This gear turns the lead screw of a small electric retract. The datum is the motor-side face of the screw's ball bearing; distances run from there toward the motor.

Neighbours:

- Screw: a turned seat, 2.53 mm across and 1.9 mm long, starting at the bearing.
- Bearing: the inner ring is 4.3 mm across. The outer ring and a fixed plate lie flush with it and must not be touched.
- Driving pinion: 10 teeth, module 0.3, 20 degrees, profile shift +0.4, centres 5.25 mm. Its teeth lie from 0.1 to 2.2 mm. A wheel 7.86 mm across turns with it, from 2.2 to 4.2 mm.
- The motor's shaft ends at 2.4 mm.
- A fixed post stands 4.2 mm from the screw's axis.

It carries 16 mN m with the motor stalled, turns at up to 3,200 rpm, and runs in light grease. 20,000 are needed each year.

The pinion and centres call for 25 teeth: 2 x 5.25 / 0.3 - 10. A profile shift of -0.4 balances the pinion's +0.4. The tip is 7.86 mm across, which passes the post by 0.27 mm.

The space between the bearing and the wheel beside the pinion is 2.2 mm; the motor's shaft ends beyond that. The output wheel uses 1.9 mm of it: 1.7 mm of teeth and a hub 0.2 mm high. All 1.7 mm mesh with the pinion. The hub is 4 mm across, so it rests on the bearing's inner ring alone and holds the teeth clear of the outer ring and plate.

The bore is 2.50 mm, a 0.03 mm press on the screw's seat, with a 0.1 mm chamfer on the hub's side, where the screw enters.

Tooth force is 16 mN m / 3.75 mm = 4.3 N. Brass C360 is ample, and it turns and hobs cleanly.

The part in CadQuery (millimetres):

```python
"""Output wheel.

z = 0 is the motor-side face of the teeth; z runs toward the bearing, whose face (the datum) is at z = 1.9.
The names in _Y are places along the screw from another origin, with the bearing's face at -1.8.
"""

import math
import cadquery as cq

MOTOR_Y = -8.8
MODULE = 0.3
PRESSURE_ANGLE, SHIFT, BACKLASH = 20, 0.4, 0.025
WHEEL_TEETH = 25
FRAME_T = 1
FRAME_L = 8
FRONT_PLATE_Y = MOTOR_Y + FRAME_L - FRAME_T
OUTPUT_Y, OUTPUT_W, OUTPUT_BORE, OUTPUT_HUB_D = -3.7, 1.7, 2.5, 4
GEAR_CHAMFER = 0.1
BEARING_Y = FRONT_PLATE_Y  # the bearing's motor-side face, flush with the fixed plate


def polar(radius, angle):
    return radius * math.cos(math.radians(angle)), radius * math.sin(math.radians(angle))


def tip_d(teeth, shift):
    return MODULE * (teeth + 2 + 2 * shift)


def involute_gear(teeth, shift):
    """Outline of a spur gear, with a tooth on +x."""
    alpha, pitch_r = math.radians(PRESSURE_ANGLE), MODULE * teeth / 2
    base_r, tip_r = pitch_r * math.cos(alpha), tip_d(teeth, shift) / 2
    root_r = tip_r - 2.25 * MODULE
    thickness = MODULE * (math.pi / 2 + 2 * shift * math.tan(alpha)) - BACKLASH

    def half_angle(r):
        roll = math.acos(min(base_r / r, 1))
        return math.degrees(thickness / (2 * pitch_r) + math.tan(alpha) - alpha - math.tan(roll) + roll)

    start_r, step = max(base_r, root_r), 360 / teeth
    flank = [start_r + (tip_r - start_r) * f for f in (0, 0.15, 0.4, 0.7, 1)]
    root_half = half_angle(start_r)
    outline = cq.Workplane("XY").moveTo(*polar(root_r, -root_half))
    for middle in (k * step for k in range(teeth)):
        rising = [polar(r, middle - half_angle(r)) for r in flank]
        falling = [polar(r, middle + half_angle(r)) for r in reversed(flank)]
        if root_r < base_r:
            outline = outline.lineTo(*rising[0])
        outline = (
            outline.spline(rising[1:], includeCurrent=True)
            .threePointArc(polar(tip_r, middle), falling[0])
            .spline(falling[1:], includeCurrent=True)
        )
        if root_r < base_r:
            outline = outline.lineTo(*polar(root_r, middle + root_half))
        outline = outline.threePointArc(
            polar(root_r, middle + step / 2), polar(root_r, middle + step - root_half)
        )
    return outline.close()


def gear(teeth, shift, width, bore, hub_d, hub_l):
    """Teeth from z = 0 to width, a hub beyond them, and a lead-in at the bore's far end."""
    hub = (
        cq.Workplane("XY", origin=(0, 0, width))
        .circle(hub_d / 2)
        .extrude(hub_l)
        .faces(">Z")
        .edges()
        .chamfer(GEAR_CHAMFER)
    )
    return (
        involute_gear(teeth, shift)
        .extrude(width)
        .union(hub)
        .faces(">Z")
        .workplane(origin=(0, 0, 0))
        .cskHole(bore, bore + 2 * GEAR_CHAMFER, 90)
    )


OUTPUT_WHEEL = dict(teeth=WHEEL_TEETH, shift=-SHIFT, width=OUTPUT_W, bore=OUTPUT_BORE, hub_d=OUTPUT_HUB_D, hub_l=BEARING_Y - OUTPUT_Y - OUTPUT_W)

result = gear(**OUTPUT_WHEEL)
```
